This loose cover closes the rear deck of a cleaning robot above its dust bin. The user takes it off by hand, without tools. Positions are from the body's vertical axis, y to the rear; z = 0 is the frame face that it lies on.

- A rim surrounds it from a radius of 148.5 mm.
- The seam to the front panel runs at y -38 out to x ±98, then back to y -16 at the rim. Leave 0.6 mm there.
- A round turret ring, 42.3 mm in radius, stands at (0, -38).
- Its top must be flush with the panel: 5 mm up, falling from radius 125 to 2.5 mm at the edge.
- Four magnets, 6 x 2 mm, lie flush in the frame at (±70, 0) and (±28, 112).
- The frame is open for the bin within x ±87 and y 9 to 69. The bin rises to z 2.6.
- It mustn't rattle or show fingerprints.
- 50,000 a year.

A thin shell with a shaped edge, at this volume, is an injection moulding. I choose ABS with a textured surface, which hides fingerprints.

The top is 2 mm thick and the edge 1.5 to 2.4, so the underside lies at z 3 and clears the bin by 0.4 mm. The edge stands at a radius of 148, half a millimetre inside the rim, and leans 2 degrees so that it draws from the mould.

Ribs 1.2 mm thick run down to z = 0. Those at y 70 and x ±93 stand just outside the frame's opening, so a hand on the deck is carried there. Over the bin the shell can still bend until it rests on the bin, which I accept.

Four sockets of 6.1 mm bore take 6 x 2 magnets, which are glued in, each with the pole down that attracts the one in the frame. Pushed up against the underside, these stay 1 mm above the frame's own. The lid therefore rests on its edge and ribs, and the magnets never strike each other.

The edge alone gives a hand nothing to pull: it is only 2.5 mm high at the rim, leans away from the fingers and has half a millimetre of gap. The lid therefore has a pull tab at the rear, of woven tape 15 mm wide and 0.3 mm thick, glued under the top over 20 mm and led out through a notch 16 mm wide and 0.5 mm high in the foot of the edge at x 0, with 10 mm left outside to hold. This end lies in the hollow of the rim, which rises to z 7, and stops about 1 mm below its top. With 15 mm it would reach z 10, where the scanner in the turret looks out.

The ribs and sockets have 0.6 degrees of draft on each side, as straight ones would drag in the mould. This thins the ribs to 1.14 mm at the foot and widens the sockets to 6.15 mm at the mouth.

The part in FreeCAD (millimetres):

```python
"""Lid. Heights here are from the floor: the frame face, z = 0 in the brief, is at FRAME_TOP, 71."""

import math

import FreeCAD as App
import Part
from FreeCAD import Vector


def paired(*points):
    """Each point on the left, then its twin on the right."""
    return [(side * x, y) for x, y in points for side in SIDES]


SIDES = 1, -1
PLATE = 2
THIN = 1.6
DRAFT = 0.6
RADIUS = 160
DECK_R, DECK_Z, DECK_EDGE_Z, CROWN_R = 148, 76, 73.5, 125
SEAM_Y, SEAM_KINK_X, SEAM_RIM_Y, SEAM_GAP = -38, 98, -16, 0.6
TURRET = (0, -38)
TURRET_RING_R = 42.3
FRAME_Z = 68.5
FRAME_TOP = 71
MAGNETS = paired((70, 0), (28, 112))


def both_sides(*boxes):
    return [b for x0, x1, y0, y1 in boxes for b in ((x0, x1, y0, y1), (-x1, -x0, y0, y1))]


def draw_in(height, taper):
    return abs(height) * math.tan(math.radians(taper))


def disc(x, y, z, d, height, bore):
    """Drafted ring, hanging down from z."""
    t = draw_in(height, DRAFT)
    base, down = Vector(x, y, z), Vector(0, 0, -1)
    outer = Part.makeCone(d / 2, d / 2 - t, height, base, down)
    return outer.cut(Part.makeCone(bore / 2, bore / 2 + t, height, base, down))


def box(z, size, height):
    """Drafted block on a rectangle, given as x0, x1, y0, y1."""
    x0, x1, y0, y1 = size
    wires = []
    for h in (0, height):
        t = draw_in(h, DRAFT)
        wires.append(Part.makePolygon([
            Vector(x0 + t, y0 + t, z + h),
            Vector(x1 - t, y0 + t, z + h),
            Vector(x1 - t, y1 - t, z + h),
            Vector(x0 + t, y1 - t, z + h),
            Vector(x0 + t, y0 + t, z + h),
        ]))
    return Part.makeLoft(wires, True)


FAR = RADIUS + 12


def crown(below=0):
    """Section of the deck: flat, then falling to its edge."""
    top = DECK_Z - below
    run, drop = DECK_R + 1 - CROWN_R, DECK_Z - DECK_EDGE_Z + 0.2
    arc_r = (run ** 2 + drop ** 2) / (2 * drop)
    half = math.atan2(drop, run)
    start = Vector(CROWN_R, 0, top)
    middle = Vector(CROWN_R + arc_r * math.sin(half), 0, top - arc_r * (1 - math.cos(half)))
    end = Vector(DECK_R + 1, 0, top - drop)
    arc = Part.Arc(start, middle, end).toShape()
    rest = Part.makePolygon([end, Vector(DECK_R + 1, 0, FRAME_Z), Vector(0, 0, FRAME_Z), Vector(0, 0, top), start])
    return Part.Face(Part.Wire([arc] + rest.Edges))


def seam_plan(inset, z, t):
    """Plan of the lid's side of the seam at height z, drawn in by t."""
    y = SEAM_Y + SEAM_GAP / 2 + inset
    angle = math.atan2(SEAM_RIM_Y - SEAM_Y, DECK_R - SEAM_KINK_X)
    cx, cy = SEAM_KINK_X - 30 * math.tan(angle / 2), y + 30
    r = 30 - t

    def on_arc(side, a):
        return Vector(side * (cx + r * math.sin(a)), cy - r * math.cos(a), z)

    def rim_end(side):
        length = FAR - SEAM_KINK_X
        return on_arc(side, angle) + Vector(side * length * math.cos(angle), length * math.sin(angle), 0)

    right, left = rim_end(1), rim_end(-1)
    far_right, far_left = Vector(right.x, FAR, z), Vector(left.x, FAR, z)
    return Part.Wire([
        Part.makeLine(on_arc(-1, 0), on_arc(1, 0)),
        Part.Arc(on_arc(1, 0), on_arc(1, angle / 2), on_arc(1, angle)).toShape(),
        Part.makeLine(on_arc(1, angle), right),
        Part.makeLine(right, far_right),
        Part.makeLine(far_right, far_left),
        Part.makeLine(far_left, left),
        Part.makeLine(left, on_arc(-1, angle)),
        Part.Arc(on_arc(-1, angle), on_arc(-1, angle / 2), on_arc(-1, 0)).toShape(),
    ])


def deck_block(inset=0, below=0):
    """The lid as a solid block, drafted and crowned."""
    height = 6
    t = draw_in(height, 2)
    rim_r = DECK_R - inset * 1.5
    turret_r = TURRET_RING_R + 0.4 + inset
    block = Part.makeCone(rim_r, rim_r - t, height, Vector(0, 0, FRAME_TOP))
    block = block.common(crown(below).revolve(Vector(0, 0, 0), Vector(0, 0, 1), 360))
    # The seam edge of the round faces goes to the front, where it is cut away
    block = block.rotated(Vector(0, 0, 0), Vector(0, 0, 1), -90)
    side = Part.makeLoft([seam_plan(inset, FRAME_TOP, 0), seam_plan(inset, FRAME_TOP + height, t)], True)
    turret = Part.makeCone(turret_r, turret_r + t, height, Vector(*TURRET, FRAME_TOP))
    return block.common(side).cut(turret)


def deck_shell():
    return deck_block().cut(deck_block(THIN, PLATE)).removeSplitter()


under = DECK_Z - PLATE
lid = deck_shell()
# Ribs that bear on the top frame, clear of the bin
ribs = [box(under, (-100, 100, 70, 71.2), FRAME_TOP - under)]
# These run into the first, so that the draft leaves no gap between them
ribs += [
    box(under, size, FRAME_TOP - under)
    for size in [(-0.6, 0.6, 70.6, 122), *both_sides((93, 94.2, -30, 70.6), (55, 56.2, 70.6, 108))]
]
sockets = [disc(x, y, under, 8.4, 2.6, bore=6.1) for x, y in MAGNETS]  # magnet sockets
lid = lid.multiFuse(ribs + sockets).removeSplitter()
lid = lid.cut(box(FRAME_TOP, (-8, 8, DECK_R - 4, FAR), 0.5))  # notch for the pull tab, a tape glued under the top

result = lid.removeSplitter()
Part.show(result)
```
